Inside a home battery's control unit, this part holds the main breaker upright behind an opening in the side wall. Datum: x = 0 is the plane that the breaker's rail lies on, x pointing inward; z = 0 is the deck; y runs along the rail.

- The rail, 75 mm long, is fixed by M4 screws at y = ±25, z = 80.5 mm, driven from the breaker's side, without loose nuts.
- The deck has M4 nuts at (30, -30) and (30, 30).
- The hand moves the toggle up or down with 25 N, 88.5 mm in front of the rail plane.
- Two output leads, 6.6 mm thick, pass inward below the breaker, near y = 10. They need a rubber edge guard.
- Two input leads come over the top at y = -4.5 and 13.5 and must be held there, as must a 5 mm signal bundle near y = -31.
- The lid is 160 mm above the deck.
- Dry inside; 10,000 a year.

The toggle's force acts far from the rail: 25 × 88.5 = 2,200 N·mm, which the upright must carry to the deck. In 2.5 mm galvanised steel, 92 mm wide, its weakest section is beside the lead window, where 58 mm remain. The section modulus there is 60 mm³ and the stress 37 N/mm². The toggle gives by about 1 mm.

One strip with two bends does the rest. A 40 mm foot takes the deck screws. The upright ends at 149 mm in a 22 mm shelf, where slots let the input leads be tied, still below the lid. The window, 34 × 30 mm with 6 mm corners, passes both output leads and takes a standard grommet. Another pair of slots holds the signal bundle.

For the rail's screws, 2.5 mm of sheet gives fewer than four turns of M4 thread. Drawn collars lengthen it to 4 mm and replace loose nuts. A progressive die pierces, draws, taps and bends the part.

CAD program (build123d, mm):

```python
"""Breaker bracket. Carries the breaker's rail; the output leads pass its window, the input leads are tied to its top."""

from itertools import pairwise
from build123d import *

PITCH = 190
WALL = 1.5
THICK_PLATE = 2.5
CLEAR = {3: 3.2, 4: 4.5, 5: 5.5, 6: 6.6}
COLLAR_L = 4  # M4 thread in thick plate and its drawn collar together
RECESS = 12
FLOOR_Z = RECESS + WALL
COVER = (170, 125, 8)
COVER_DROP = 20
BREAKER_POLES = (4.5, -13.5)
RAIL_SLOT = 25
CHASSIS_BOSS_H = 12
CHASSIS_Z = FLOOR_Z + CHASSIS_BOSS_H + WALL
BRACKET_W, BRACKET_OFF, BRACKET_H, BRACKET_FOOT, BRACKET_SCREWS = 92, 5, 149, 40, [(30, -30), (30, 30)]
TIE_SHELF, SHELF_TIE_X, LEAD_WINDOW, LEAD_WINDOW_AT = 22, 14, (34, 30, 6), (10, 22.5)
BOX_Z = PITCH - COVER_DROP - COVER[1] / 2
BRACKET_TIE = (-31, 118)


def level(z):
    return Plane.XY.offset(z)


def rounded(size, grow=0, plane=Plane.XY, at=((0, 0),)):
    """Rectangles of size (x, y, corner radius), grown all round."""
    with BuildSketch(plane) as outline:
        with Locations(*at):
            RectangleRounded(size[0] + 2 * grow, size[1] + 2 * grow, max(size[2] + grow, 0.5))
    return outline.sketch


def discs(d, at=((0, 0),), plane=Plane.XY):
    with BuildSketch(plane) as outline:
        with Locations(*at):
            Circle(d / 2)
    return outline.sketch


def tie_slots(places, plane=Plane.XY, turn=0, length=8):
    """A pair of slots at each place, for a tie round wires that run along them."""
    with BuildSketch(plane) as outline:
        with Locations(*[Pos(x, y) * Rot(0, 0, turn) for x, y in places]):
            with GridLocations(0, 10, 1, 2):
                SlotOverall(length, 3)
    return outline.sketch


def bent(points, t, plane=Plane.XY, radii=None):
    """The section of a sheet t thick that lies left of the line through points; inside radii of t unless given."""
    line = [Vector(p) for p in points]
    normals = [(b - a).normalized().rotate(Axis.Z, 90) for a, b in pairwise(line)]
    mitres = [normals[0], *((m + n) / (1 + m.dot(n)) for m, n in pairwise(normals)), normals[-1]]
    other = [p + m * t for p, m in zip(line, mitres)]
    with BuildSketch(plane) as section:
        Polygon(*line, *other[::-1], align=None)
        for i, (m, n) in enumerate(pairwise(normals), 1):
            inside, outside = (other[i], line[i]) if m.cross(n).Z > 0 else (line[i], other[i])
            r = radii[i - 1] if radii else t
            fillet(section.vertices().sort_by_distance(inside)[0], r)
            fillet(section.vertices().sort_by_distance(outside)[0], r + t)
    return section.sketch


def pierce(sketch, reach=200):
    """Cuts a sketch through the part that is being built, to both sides of its plane."""
    extrude(sketch, reach, both=True, mode=Mode.SUBTRACT)


tapped = [(y, BOX_Z - CHASSIS_Z) for y in (-RAIL_SLOT, RAIL_SLOT)]
with BuildPart() as part:
    section = bent([(TIE_SHELF, BRACKET_H), (0, BRACKET_H), (0, 0), (BRACKET_FOOT, 0)], THICK_PLATE, Plane.XZ.offset(-BRACKET_OFF))
    extrude(section, BRACKET_W / 2, both=True)
    extrude(discs(4 + THICK_PLATE, tapped, Plane.YZ), COLLAR_L)
    pierce(discs(4, tapped, Plane.YZ))
    pierce(rounded(LEAD_WINDOW, plane=Plane.YZ, at=[LEAD_WINDOW_AT]))
    pierce(discs(CLEAR[4], BRACKET_SCREWS))
    pierce(tie_slots([(SHELF_TIE_X, -pole) for pole in BREAKER_POLES], level(BRACKET_H)), 5)
    pierce(tie_slots([BRACKET_TIE], Plane.YZ, 90), 5)

result = part.part
```
